- The moving plate of a delta robot: six rods carry it and a gripper spindle turns in it.
- Datum: the plane through the six ball centres, and the spindle's axis.
- Balls: three pairs, 120° apart. Each pair lies on a line 50 mm from the axis, 52.5 mm to either side of its middle. The balls stand on M8 studs that reach 21.5 mm from seat to ball centre.
- Spindle bearings: two 7004 (20 x 42 x 12), matched, 23.5 to 24.0 mm wide as a pair. A flat ring above them, on three M3 screws on a 49 mm circle, must always clamp their outer rings.
- A 40 mm spindle flange turns below, with its top at -19.
- A 5 mm gauge pin passes through, 40 mm from the axis and midway between two ball pairs, to zero the spindle.
- Load: about 300 N at each ball in a jam.
- It accelerates at 30 m/s² all day, so keep it light.
- 100 a year.

Six stud seats and a bearing bore must agree closely, and 100 a year pays for no die. I mill the platform from 7075-T6, whose strength suits the stud threads: 300 N on a 21.5 mm stud is 6.5 N m at each seat.

The plate is 16 mm thick, centred on the ball plane, so the studs enter at half its thickness. Each stud pair has an 18 mm wide bar with an M8 thread 15 mm deep in either end. Six 14 mm holes save mass.

The bearings need more depth than the plate has, so a 50 mm housing goes down to -18, 1 mm short of the turning flange. Its 42 mm bore has a 4 mm wall and a lip of 36 mm bore below.

The seat is 23.3 ± 0.05 mm deep. The pair therefore stands 0.15 to 0.75 mm proud, and the ring bears on the bearings before it can touch the plate.

CAD program (FreeCAD, mm):

```python
"""Platform."""

import math
import FreeCAD as App
import Part
from FreeCAD import Vector

ARM_ANGLES = (0, 120, 240)
PLATFORM_R = 50
PITCH = {3: 0.5, 4: 0.7, 5: 0.8, 6: 1.0, 8: 1.25, 10: 1.5, 12: 1.75}
DRILL_ANGLE = 140
STUD_FACE = 31
STUD_THREAD = 8
STUD_TAP_DEEP = 15
PLATFORM_THICK, PLATFORM_BAR, PLATFORM_HOLE, PLATFORM_HOLES_AT = 16, 18, 14, (32, 15)
BEARING = (20, 42, 12)  # 7004, a pair back to back
BEARING_LIP, HOUSING_D, HOUSING_END = 36, 50, -18
BEARING_NIP = 0.7  # a matched pair is 23.5 to 24 wide, so it stands 0.15 to 0.75 proud and the retainer always bears on its outer ring
RETAINER_SCREW_R = 24.5
RETAINER_TAP_DEEP = 8
TURN_GAUGE, TURN_GAUGE_R, TURN_GAUGE_ANGLE = 5, 40, 60  # a gauge pin through platform and tool plate zeroes the turn axis


def polar(r, angle):
    return r * math.cos(math.radians(angle)), r * math.sin(math.radians(angle))


def turned(x, y, angle):
    c, s = polar(1, angle)
    return x * c - y * s, x * s + y * c


def circle_of(d, angles):
    return [polar(d / 2, a) for a in angles]


def point_of(d):
    return d / 2 / math.tan(math.radians(DRILL_ANGLE / 2))


def tap_drill(d):
    return round(d - PITCH[d] + 0.01, 1)


def run_out(d):
    return 2 * PITCH[d]


def tapped(d, deep, origin, way):
    """A blind tapped hole from origin along way, drilled two pitches deeper than its thread."""
    core, end = tap_drill(d), deep + run_out(d)
    thread = Part.makeCylinder(d / 2, deep, origin, way)
    drill = Part.makeCylinder(core / 2, end, origin, way)
    point = Part.makeCone(core / 2, 0, point_of(core), origin + way * end, way)
    return thread.multiFuse([drill, point])


RETAINER_SCREWS = circle_of(2 * RETAINER_SCREW_R, [a + 60 for a in ARM_ANGLES])
PLATFORM_HOLES = [turned(PLATFORM_HOLES_AT[0], s * PLATFORM_HOLES_AT[1], a) for a in ARM_ANGLES for s in (-1, 1)]
# the middle of each stud's hole and the way it is drilled
PLATFORM_STUDS = [(Vector(*turned(PLATFORM_R, s * STUD_FACE, a), 0), Vector(*turned(0, -s, a), 0)) for a in ARM_ANGLES for s in (-1, 1)]
PLATFORM_GAUGE = polar(TURN_GAUGE_R, TURN_GAUGE_ANGLE)
PLATFORM_TOP = PLATFORM_THICK / 2
BEARING_TOP = PLATFORM_TOP + BEARING_NIP
BEARING_SEAT_Z = BEARING_TOP - 2 * BEARING[2]

inner, outer, r = PLATFORM_R - PLATFORM_BAR / 2, PLATFORM_R + PLATFORM_BAR / 2, BEARING[1] / 2
corners = [(inner, -STUD_FACE), (outer, -STUD_FACE), (outer, STUD_FACE), (inner, STUD_FACE)]
outline = [Vector(*turned(x, y, a), -PLATFORM_TOP) for a in ARM_ANGLES for x, y in corners]
platform = Part.Face(Part.makePolygon(outline + outline[:1])).extrude(Vector(0, 0, PLATFORM_THICK))


def upright_edges(shape, r_min, r_max):
    """The upright edges between two distances from the axis."""
    return [e for e in shape.Edges
            if e.BoundBox.ZLength > PLATFORM_THICK - 0.1 and r_min < math.hypot(e.CenterOfMass.x, e.CenterOfMass.y) < r_max]


platform = platform.makeFillet(6, upright_edges(platform, 0, outer))
tip = math.hypot(outer, STUD_FACE)
platform = platform.makeFillet(1.5, upright_edges(platform, tip - 0.1, tip + 0.1))

holes = [Part.makeCylinder(PLATFORM_HOLE / 2, PLATFORM_THICK + 2, Vector(x, y, -PLATFORM_TOP - 1)) for x, y in PLATFORM_HOLES]
holes.append(Part.makeCylinder(TURN_GAUGE / 2, PLATFORM_THICK + 2, Vector(*PLATFORM_GAUGE, -PLATFORM_TOP - 1)))
platform = platform.cut(holes)

housing = Part.makeCylinder(HOUSING_D / 2, -HOUSING_END, Vector(0, 0, HOUSING_END))
platform = platform.fuse(housing).removeSplitter()

lip = Part.makeCylinder(BEARING_LIP / 2, PLATFORM_TOP - HOUSING_END, Vector(0, 0, HOUSING_END))
seat = Part.makeCylinder(r, PLATFORM_TOP - 0.5 - BEARING_SEAT_Z, Vector(0, 0, BEARING_SEAT_Z))
lead_in = Part.makeCone(r, r + 0.5, 0.5, Vector(0, 0, PLATFORM_TOP - 0.5))
for tool in (lip, seat, lead_in):
    platform = platform.cut(tool)

for x, y in RETAINER_SCREWS:
    platform = platform.cut(tapped(3, RETAINER_TAP_DEEP, Vector(x, y, PLATFORM_TOP), Vector(0, 0, -1)))
for origin, way in PLATFORM_STUDS:
    platform = platform.cut(tapped(STUD_THREAD, STUD_TAP_DEEP, origin, way))

result = platform.removeSplitter()
Part.show(result)
```
